Job: connect a site heater's gas tap to a rubber propane hose of 8 mm bore, held by a clamp.

- The tap has an M10 x 1 thread, 14 mm deep, with a flat face round it. A copper washer, 10 x 14 mm and 1 mm thick, seals there.
- Between tap and user lie a bracket and a sheet wall, each with a 15 mm hole on the same axis. The wall's outer face stands 6.2 mm above the tap's face. It is the floor of a recess: 1 mm above it the nearest sides stand 12.9 mm from the hole's axis, and they lean outward to a rim 6.3 mm above the floor.
- It is tightened with a spanner from outside the wall, after the tap is in place.
- Propane at 0.7 bar, up to 1.3 kg/h, on its way to a jet of 1.05 mm; the loss here should be negligible.
- The hose gets tugged on site and must not slip off its clamp.
- Needed: 50,000 a year.

The seal lies under the wall and the spanner works above it, so a plain collar bridges the distance. It is 14 mm across, passes both 15 mm holes, and is 6.2 mm long. On its 1 mm washer this lifts the hexagon 1 mm clear of the wall. The hexagon still ends 1.3 mm below the recess's rim, where an open-ended spanner cannot reach it; it takes a deep 18 mm socket, at most 25 mm across.

The hexagon is 18 mm across flats and 4 mm thick. I turn the piece from stock hexagon bar in brass C360, so the flats need no milling. The thread is cut first; after parting off, the piece is held by it in a threaded bush to finish the hose end.

Two ridges of 9 mm stretch the 8 mm hose by an eighth. Behind them 7.5 mm of plain 8 mm shank takes the clamp, which then cannot slide over the ridges. The tip tapers to 7.6 mm to start the hose.

A 4.5 mm bore has 18 times the jet's area and leaves 1.75 mm of wall under the clamp.

The part in FreeCAD (millimetres):

```python
"""Hose barb."""

import math

import FreeCAD as App
import Part
from FreeCAD import Vector

HEX_CHAMFER = 0.4
HEX_AF = 18
BARB_HEX = (6.2, 10.2)
BARB_BORE = 4.5
BARB = [(11, BARB_HEX[1]), (11, 12.5), (8, 13.5), (8, 21), (9, 21.5), (8, 24.5), (9, 25), (7.6, 28.5)]  # for hose of 8 mm bore
PORT_D = 10
WASHER_D = 14
BARB_L = 13
BARB_STUD = (PORT_D, BARB_L, 0, 2)


def turned(profile):
    """Revolves the points (diameter, z) about z."""
    points = [(0, profile[0][1]), *profile, (0, profile[-1][1]), (0, profile[0][1])]
    wire = Part.makePolygon([Vector(d / 2, 0, z) for d, z in points])
    return Part.Face(wire).revolve(Vector(0, 0, 0), Vector(0, 0, 1), 360)


def hexagon(af, z0, z1):
    """A hexagon with chamfered corners."""
    r = af / 2 / math.cos(math.pi / 6)
    corners = [Vector(r * math.cos(i * math.pi / 3), r * math.sin(i * math.pi / 3), z0) for i in range(6)]
    bar = Part.Face(Part.makePolygon(corners + corners[:1])).extrude(Vector(0, 0, z1 - z0))
    return bar.common(
        turned([(af - 1, z0), (af + 4, z0 + 2.5 * HEX_CHAMFER), (af + 4, z1 - 2.5 * HEX_CHAMFER), (af - 1, z1)])
    )


def stud(d, length, nose, relief):
    """Points (diameter, z) of a fine thread, from its tip to a shoulder at z = 0."""
    core = d - 1.4
    tip = [(core, -length), *[(core, nose - length)] * (nose > 0), (d, nose + 0.7 - length)]
    return tip + ([(d, -relief), (core, -relief), (core, 0)] if relief else [(d, 0)])


barb = turned(stud(*BARB_STUD) + [(WASHER_D, 0), (WASHER_D, BARB_HEX[1])] + BARB)
barb = barb.fuse(hexagon(HEX_AF, *BARB_HEX))
bore = Part.makeCylinder(BARB_BORE / 2, BARB_L + BARB[-1][1] + 2, Vector(0, 0, -BARB_L - 1))
barb = barb.cut(bore).removeSplitter()

result = barb
Part.show(result)
```
